A Ø25 suction cup holds light parts with a fast, whirling film of air. Your part makes that film from the supply.

Measure from the flat floor of the cup's dish, which is Ø14. Behind it lie a Ø10.5 chamber 1.5 mm high, an M8 × 0.5 thread from 1.5 to 3.8 mm, and a relief up to 5.3 mm. Air comes from behind through an M5 port, and the fitting's stud may reach to 5 mm above the floor. In front, the dish widens to Ø17 at the rim, 2 mm from the floor, and the workpiece sits just beyond.

Stay below 150 L/min at 0.5 MPa and withstand 0.75 MPa. The part has to come out for cleaning with a 4 × 0.8 mm screwdriver through the port. We build 1,000 a year.

The jets travel less than 3 mm from the head to the dish mouth, so they can be thin and close together. Nine grooves, 1 × 0.2 mm, leave the Ø13 head at 47° from the radius and merge into a whirl. Their 1.8 mm² passes about 110 L/min.

The head is 1.4 mm thick and stays 0.6 mm behind the rim. The stem is 4.5 mm long, 0.5 mm clear of the stud. Two crossed slots, 1.5 mm wide and 5.6 mm long, cut through the Ø4.8 neck to feed the chamber, and take the screwdriver.

At 0.5 N·m the head presses with about 190 N, against 65 N from the proof pressure in the chamber. The head then bends at roughly 0.8 × 190 / 1.4² = 78 MPa, which 6061-T6 carries easily.

It is turned from bar. The grooves pass 0.35 mm outside the thread, so a 1 mm cutter can reach them from the stem side, in the same set-up as the slots.

The model, in FreeCAD:

```python
"""Nozzle 25."""

import FreeCAD as App
import Part
from FreeCAD import Vector


class M8_FINE:  # DIN 13
    d = 8


class SMALL_STEM:
    thread = M8_FINE
    h, neck_d, tip_chamfer = 4.5, 4.8, 0.4
    slots, slot_w, slot_l, funnel_d = 2, 1.5, 5.6, 3  # for a 4 x 0.8 blade


class CUP_25:
    stem = SMALL_STEM
    head_d = 13
    dish_h, chamber_d, jets, jet_h = 2, 10.5, 9, 0.2


HEAD_CHAMFER = 0.3
HEAD_RECESS = 0.6  # the nozzle's face lies this far behind the rim
CHAMBER_H = 1.5  # the body's ring chamber, and the nozzle's neck within it
JET_W, JET_START = 1, 1  # a jet's groove touches the chamber's circle, and starts this far along from there


def head_h(cup):
    return cup.dish_h - HEAD_RECESS


def jet_arm(cup):
    """From the axis to a jet's centre line."""
    return (cup.chamber_d - JET_W) / 2


def circle_at(part, d, z):
    """The part's round edge of diameter d at height z."""
    circles = [edge for edge in part.Edges if isinstance(edge.Curve, Part.Circle)]
    return [edge for edge in circles if abs(2 * edge.Curve.Radius - d) < 1e-3 and abs(edge.Curve.Center.z - z) < 1e-3]


def slot(start, length, w, h):
    """A round-ended bar along x, from the centre of its first end; length is between the ends' centres."""
    r = w / 2
    a, b = start + Vector(0, -r, 0), start + Vector(length, -r, 0)
    c, d = start + Vector(length, r, 0), start + Vector(0, r, 0)
    outline = Part.Wire([
        Part.LineSegment(a, b).toShape(),
        Part.Arc(b, start + Vector(length + r, 0, 0), c).toShape(),
        Part.LineSegment(c, d).toShape(),
        Part.Arc(d, start + Vector(-r, 0, 0), a).toShape(),
    ])
    return Part.Face(outline).extrude(Vector(0, 0, h))


def polar(shape, count, angular_range=360):
    """Copies of the shape, spread evenly about the z axis."""
    return [shape.rotated(Vector(0, 0, 0), Vector(0, 0, 1), i * angular_range / count) for i in range(count)]


cup = CUP_25

stem, thread, face_z = cup.stem, cup.stem.thread, -head_h(cup)
head = Part.makeCylinder(cup.head_d / 2, head_h(cup), Vector(0, 0, face_z))
neck = Part.makeCylinder(stem.neck_d / 2, CHAMBER_H)
tip = Part.makeCylinder(thread.d / 2, stem.h - CHAMBER_H, Vector(0, 0, CHAMBER_H))
head = head.makeChamfer(HEAD_CHAMFER, circle_at(head, cup.head_d, face_z))
tip = tip.makeChamfer(stem.tip_chamfer, circle_at(tip, thread.d, stem.h))
nozzle = head.multiFuse([neck, tip]).removeSplitter()

# Crossed feed slots, whose ends open through the neck, and a funnel that leads the driver in
slot_run = stem.slot_l - stem.slot_w
feed = slot(Vector(-slot_run / 2, 0, 0), slot_run, stem.slot_w, stem.h)
for cutter in polar(feed, stem.slots, angular_range=180):
    nozzle = nozzle.cut(cutter)
funnel_h = stem.funnel_d / 2
nozzle = nozzle.cut(Part.makeCone(0, stem.funnel_d / 2, funnel_h, Vector(0, 0, stem.h - funnel_h)))

# Jet grooves, which the dish's floor closes; they blow clockwise as seen from the back
jet = slot(Vector(JET_START, jet_arm(cup), -cup.jet_h), cup.head_d / 2, JET_W, cup.jet_h)
for cutter in polar(jet, cup.jets):
    nozzle = nozzle.cut(cutter)

result = nozzle.removeSplitter()
Part.show(result)
```
